Design the cover over the electronics of a drone that washes buildings. It works in sun and spray, and a dealer must lift it straight off with the arms in place. 200 a year.

Heights are from the cover's lower rim; x is to the side, y fore and aft, both from the centre.

- It screws to eight posts with M3 threads at height 30. Their faces stand at y = ±148.2 (x = ±35) and x = ±135.7 (y = ±50), and lean inward by 2°.
- The floor plate, 268 x 293 mm with cut corners and sides hollowed 10 mm at their middle, lies 3 to 5 mm up. Foam tape on its edge seals a gap of about 2.7 mm.
- Four arms leave on the diagonals at height 31.5. Each has a rubber neck 41.8 mm wide, its top 20.9 mm above the arm's axis and rounded at the corners to 10.4 mm, with a flange outside at 145.4 mm from the centre. A strip on the arm fills the space below.
- Two antennas with M6 studs stand at y = -127 (height 102) and y = 127 (height 108), each on a 22 mm sealing washer.
- Units and leads inside reach height 97.

It is a large, thin, unloaded shell at 200 a year, which suits vacuum forming over a single tool. ASA stands up to sun and water. The wall is 1.8 mm. The sheet stretches to about twice its area over the tool, so it starts 4 mm thick.

The sides have 2° of draft, so the shell leaves its tool and lies flat on the leaning posts. In plan it follows the floor plate, hollows included, at an even distance, so the tape is squeezed alike all round. It measures 277 x 302 mm and stands 125 mm high, clear of the leads. The edge between roof and wall is rounded, which keeps the sheet from thinning too far there.

The arm openings run right down to the rim; closed holes would trap the cover on the arms. They are 41 mm wide, so each rubber neck is squeezed by 0.4 mm a side.

The roof slopes, so each antenna gets a level 26 mm seat, the front one sunk and the rear one raised. Openings are routed, and the 3.4 and 6.6 mm holes drilled in a jig.

The model, in build123d:

```python
"""Canopy. Its lower rim lies at z = 500, so take 500 off z for a height above the rim; the front is at -y."""

import functools
from math import cos, radians, sin, sqrt, tan
from typing import NamedTuple
from build123d import *

PLATE_Z = 503
LOWER_T = 2
PLATE_GAP = 50
DECK_Z = PLATE_Z + LOWER_T
ARM_Z = DECK_Z + PLATE_GAP / 2
ARM_ANGLES = (-45, 45, 135, 225)  # front right, rear right, rear left, front left
CLAMP_X = (70, 133)
DIHEDRAL, TILT_X = 2, sum(CLAMP_X) / 2  # an arm rises outward by DIHEDRAL degrees; its axis lies at ARM_Z at the distance TILT_X from the centre
RIM_Z, CANOPY_X, CANOPY_Y, CANOPY_DIAGONAL, CANOPY_R = 500, 138.5, 151, 146.5, 16
CANOPY_WALL, CANOPY_DRAFT, CANOPY_EDGE = 1.8, 2, 6
SCOOP_R, SCOOP_DEPTH, SCOOP_BLEND = 85, 10, 10
END_SCREW_X, SIDE_SCREW_Y = 35, 50
ANTENNAS = ((-127, 602), (127, 608))  # y and seat height of the two RTK antennas
ANTENNA_SEAT, ANTENNA_STUD = 26, 6
NOTCH = 41
ROOF = (
    (-168, 592, (48, 588), (60, 586), (70, 585), (78, 581), (150, 546)),
    (-126, 608, (66, 599), (73, 595), (78, 592), (84, 587), (150, 553)),
    (-80, 619, (78, 603), (86, 596), (92, 593), (97, 585), (150, 556)),
    (-28, 625, (58, 614), (67, 606), (88, 601), (98, 586), (150, 558)),
    (24, 624, (39, 620), (48, 612), (86, 601), (96, 589), (150, 558)),
    (76, 616, (36, 614), (46, 606), (87, 597), (94, 591), (150, 557)),
    (122, 606, (36, 604), (46, 597), (87, 591), (93, 586), (150, 554)),
    (168, 594, (35, 592), (45, 585), (85, 582), (91, 578), (150, 550)),
)
TUBE_D = 35
ROOT_R = 7
COARSE = {2.5: 0.45, 3: 0.5, 4: 0.7, 5: 0.8, 6: 1, 8: 1.25}
CLEAR = {2.5: 2.9, 3: 3.4, 4: 4.5, 5: 5.5, 6: 6.6, 8: 8.2}
UP = (0, 0, 1)
DOWN = (0, 0, -1)
BOTH = (-1, 1)


class Bore(NamedTuple):
    """A hole from its mouth inward. A tapped one has its thread's size and length; depth is then the tap drill's."""
    at: tuple
    along: tuple
    d: float
    depth: float
    thread: float = 0
    through: bool = True
    reamed: bool = False


def rod(at, along, d, length, mode=Mode.ADD):
    add(Solid.make_cylinder(d / 2, length, Plane(at, z_dir=along)), mode=mode)


def drill(bores):
    for b in bores:
        if b.thread:
            rod(b.at, b.along, b.d, b.thread, Mode.SUBTRACT)
        rod(b.at, b.along, round(b.d - COARSE[b.d], 1) if b.thread else b.d, b.depth, Mode.SUBTRACT)


def turn(profile, axis=Axis.Z, mode=Mode.ADD):
    """Revolves a closed list of (radius, place along the axis)."""
    out = Vector(0, 0, 1) if abs(axis.direction.X) > 0.5 else Vector(1, 0, 0)
    revolve(Face(Wire.make_polygon([axis.position + out * r + axis.direction * h for r, h in profile])), axis, mode=mode)


def outline(points):
    Polygon(*points, align=None) if sum(a[0] * b[1] - b[0] * a[1] for a, b in zip(points, points[1:] + points[:1])) > 0 else Polygon(*points[::-1], align=None)


def near(sketch, *points):
    return [sketch.vertices().sort_by_distance(p)[0] for p in points]


def polar(r, angle):
    return r * cos(radians(angle)), r * sin(radians(angle))


def corners(x, y):
    return [(i * x, j * y) for i in BOTH for j in BOTH]


def round_holes(points, d):
    with Locations(*points):
        Circle(d / 2, mode=Mode.SUBTRACT)


def draft_at(z):
    return (z - RIM_Z) * tan(radians(CANOPY_DRAFT))


def canopy_plan(inset):
    x, y, diagonal = CANOPY_X - inset, CANOPY_Y - inset, (CANOPY_DIAGONAL - inset) * sqrt(2)
    with BuildSketch() as plan:
        half = [(x, y_) for y_ in (x - diagonal, diagonal - x)] + [(diagonal - y, y), (y - diagonal, y)]
        outline(half + [(-a, -b) for a, b in half])
        fillet(plan.vertices(), CANOPY_R - inset)
        round_holes([(s * (CANOPY_X - SCOOP_DEPTH + SCOOP_R), 0) for s in BOTH], 2 * (SCOOP_R + inset))
        fillet(near(plan, *corners(x, sqrt(2 * SCOOP_R * SCOOP_DEPTH))), SCOOP_BLEND - min(inset, 7))
    return plan.sketch.face()


def roof_section(row, wall):
    """One section of the roof, with its creases blended; with a wall, the same on the inside."""
    y, crown, *knees = row
    line = [Vector(0, crown), *(Vector(p) for p in knees)]
    ways = [Vector(1, 0), *((b - a).normalized() for a, b in zip(line, line[1:]))]
    ways[1] = Vector(line[1].X, 2 * (line[1].Y - crown)).normalized()
    line = [p + Vector((a + b).Y, -(a + b).X) * (wall / (1 + a.dot(b))) for p, a, b in zip(line, ways, [ways[0], *ways[2:], ways[-1]])]
    blend = 2
    marks = [(p - a * blend, p, p + b * blend) for p, a, b in zip(line[1:-1], ways[1:], ways[2:])]
    right = lambda p, s=1: Vector(s * p.X, y, p.Y)
    first = marks[0][0]
    apex = Vector(0, first.Y - first.X * ways[1].Y / ways[1].X)
    edges = [Edge.make_bezier(right(first, -1), right(apex), right(first))]
    for s in BOTH:
        for k, mark in enumerate(marks):
            edges.append(Edge.make_bezier(*(right(p, s) for p in mark)))
            edges.append(Edge.make_line(right(mark[2], s), right(marks[k + 1][0] if k + 1 < len(marks) else line[-1], s)))
    foot = [right(line[-1]), Vector(line[-1].X, y, RIM_Z - 30), Vector(-line[-1].X, y, RIM_Z - 30), right(line[-1], -1)]
    return Wire(edges + [Edge.make_line(a, b) for a, b in zip(foot, foot[1:])])


def eaves_round(roof, wall):
    """A body that rounds the edge between roof and wall: three rings follow the eaves, and an arc runs through them."""
    setback, proud, stations = CANOPY_EDGE - 0.7 * wall, 0.6, 150
    height = lambda p: max(hit.Z for hit, _ in roof.find_intersection_points(Axis(p, UP)))
    rim, rows = canopy_plan(wall).outer_wire(), []
    for k in range(stations):
        foot, way = rim @ (k / stations), rim % (k / stations)
        out = Vector(way.Y, -way.X) * (1 if way.cross(foot).Z < 0 else -1)
        on_wall = lambda z: foot - out * draft_at(z) + Vector(0, 0, z)
        eaves = on_wall(height(on_wall(580)))
        low, inner = on_wall(eaves.Z - setback), eaves - out * setback
        inner = Vector(inner.X, inner.Y, height(inner))
        inner = eaves + (inner - eaves).normalized() * setback
        middle = eaves + ((low + inner) / 2 - eaves) * 0.55
        low, inner = low + out * proud, inner + Vector(0, 0, proud)
        rows.append((Vector(foot.X, foot.Y, RIM_Z - 20) + out * 5, low, middle, inner, Vector(inner.X, inner.Y, 640)))
    rings = [Wire([Edge.make_spline(list(points), periodic=True, parameters=list(range(stations + 1)))]) for points in zip(*rows)]
    skins = [face for part in (rings[:2], rings[1:4], rings[3:]) for face in Shell.make_loft(part).faces()]
    return Solid(Shell(skins + [Face(rings[0]), Face(rings[-1])])).fix()


@functools.cache
def canopy_body(wall=0.0, bottom=RIM_Z):
    """The canopy's outer body, or with a wall the room inside it, which is also its forming tool."""
    top, roof = 628, Solid.make_loft([roof_section(row, wall) for row in ROOF])
    with BuildPart() as body:
        add(Solid.make_loft([Pos(0, 0, z) * canopy_plan(wall + draft_at(z)).outer_wire() for z in (bottom, top)], True))
        add(roof, mode=Mode.INTERSECT)
        add(eaves_round(roof, wall), mode=Mode.INTERSECT)
        for (y, z), flank, depth, mode in zip(ANTENNAS, (40, 20), (15, -9), (Mode.SUBTRACT, Mode.ADD)):  # the front seat is sunk, the rear one raised
            r = ANTENNA_SEAT / 2 + wall * tan(radians(45 - flank / 2)) * depth / abs(depth)
            turn([(0, z - wall), (r, z - wall), (r + abs(depth) * tan(radians(flank)), z - wall + depth), (0, z - wall + depth)], Axis((0, y, 0), UP), mode)
    return body.part


WALL_AT_ARMS = draft_at(ARM_Z)
NOTCH_Z = ARM_Z + (CANOPY_DIAGONAL - WALL_AT_ARMS - TILT_X) * tan(radians(DIHEDRAL))
CANOPY_SCREWS = [((x, s * (CANOPY_Y - WALL_AT_ARMS), ARM_Z), (0, s, 0)) for s in BOTH for x in (-END_SCREW_X, END_SCREW_X)]
CANOPY_SCREWS += [((s * (CANOPY_X - WALL_AT_ARMS), y, ARM_Z), (s, 0, 0)) for s in BOTH for y in (-SIDE_SCREW_Y, SIDE_SCREW_Y)]
CANOPY_HOLES = [Bore(tuple(Vector(at) + Vector(out) / 2), tuple(-Vector(out)), CLEAR[3], CANOPY_WALL + 1) for at, out in CANOPY_SCREWS]
CANOPY_HOLES += [Bore((0, y, z), DOWN, CLEAR[ANTENNA_STUD], CANOPY_WALL + 0.5) for y, z in ANTENNAS]


def notch_section(width, below):
    """An arm's opening: round above and square below. x points up."""
    with BuildSketch() as section:
        outline([(-below, -width / 2), (width / 2, -width / 2), (width / 2, width / 2), (-below, width / 2)])
        fillet(section.vertices().group_by(Axis.X)[-1], ROOT_R + (width - TUBE_D) / 2)
        fillet(section.vertices().group_by(Axis.X)[0], 0.8)
    return section.sketch


with BuildPart() as canopy:
    add(canopy_body())
    add(canopy_body(CANOPY_WALL, RIM_Z - 10), mode=Mode.SUBTRACT)
    for angle in ARM_ANGLES:
        with BuildSketch(Plane((*polar(CANOPY_DIAGONAL, angle), NOTCH_Z), x_dir=UP, z_dir=polar(1, angle))):
            add(notch_section(NOTCH, NOTCH))
        extrude(amount=-8, mode=Mode.SUBTRACT)
    drill(CANOPY_HOLES)

result = canopy.part
```
